Design the hinge lug under a swinging plate that carries a robot's wheels. Origin on the hinge axis, x forwards, z up.

- The plate's underside is at z 35. Its arm is straight until x 28, where a curved neck begins that must stay free of welds.
- A flanged bush goes in from the outer side: 23 mm outside, barrel 10 mm long, for a 20 mm pin. The lug's outer face lies 198 mm from the robot's middle line, flush with the plate's side edge. The fixed lug that holds the pin begins 3.5 mm further out.
- A motor fixed to the same plate sweeps round a vertical axis at x -88 on the middle line. Its end reaches 196 mm out and up to z 3; its thicker parts rise higher, but stay within 182 mm.

The hinge carries up to 3.0 kN, mostly vertical, and swings ±3.5°. Two lugs share one axis, so their bores must line up. Dry indoor use; 600 a year.

The load is modest: 3,000 / (20 x 10) = 15 MPa on the bush. Space and the weld decide the shape.

I cut the lug from 12 mm S355, which holds the whole 10 mm barrel. The eye has a 20 mm radius and leaves 8.5 mm of steel round the bush. At its rear edge, x -20, the inner face is √(186² + 68²) = 198 mm from the motor's axis, so the motor passes with 2 mm to spare.

Further back the lug may only exist above the motor's end; the thicker parts pass 4 mm inside it. Its lower edge therefore starts at z 8 and slopes up to z 31 at x -63. That tail gives an 83 mm weld line along the plate. In front the weld ends at x 20, 8 mm short of the neck.

Flush with the plate's edge, the lug has room for a fillet only on the inner side, and the load acts 7 mm outside that face: 3,000 x 0.007 = 21 N m, which would pull the root of a lone fillet open. The top edge therefore has a 3 mm bevel at 45° on the outer side, along all 83 mm, which is welded and ground flush, so the load lies between two welds. Even with the whole load on it, and the fillet only keeping the lug from tilting, the outer weld would carry just 3,000 / (83 x 3) = 12 MPa on average, and 31 MPa at its front end, as the eye stands 21.5 mm ahead of the weld's middle. It can't do without the fillet: the load acts 3.5 mm inside the outer weld's middle, and alone that would add 3,000 x 3.5 / (83 x 3² / 6) = 84 MPa of bending, which pulls at its root. A 4 mm bevel would take the whole height of the tail's end. The inner side has the same bevel, filled under its fillet, so one lug fits both sides of the plate.

Welding pulls the lugs out of line, so both bores are drilled and reamed together afterwards.

The model, in build123d:

```python
"""Rocker lug. About the hinge axis: +x is forwards, +y is up (the brief's z), and z runs through the thickness. Its weld ends short of the plate's neck; it is cut back behind, where the motor swings past."""

from build123d import *

CASTOR_H = 135
PIVOT_Z = 100
ROCKER_Z = CASTOR_H
ROCKER_LUG_T = 12
ROCKER_LUG_R = 20
BUSH_D = 23
WELD_BEVEL = 3  # less than the tail's end is high

top = ROCKER_Z - PIVOT_Z
with BuildPart() as lug:
    with BuildSketch():
        Circle(ROCKER_LUG_R)
        Polygon((ROCKER_LUG_R, top), (-63, top), (-63, top - 4), (-ROCKER_LUG_R, 8), (-ROCKER_LUG_R, 0), (ROCKER_LUG_R, 0), align=None)
        Circle(BUSH_D / 2, mode=Mode.SUBTRACT)
    extrude(amount=ROCKER_LUG_T)
    chamfer(lug.edges().filter_by(Axis.X).group_by(Axis.Y)[-1], WELD_BEVEL)  # on both faces, so one lug fits both sides of the plate

result = lug.part
```
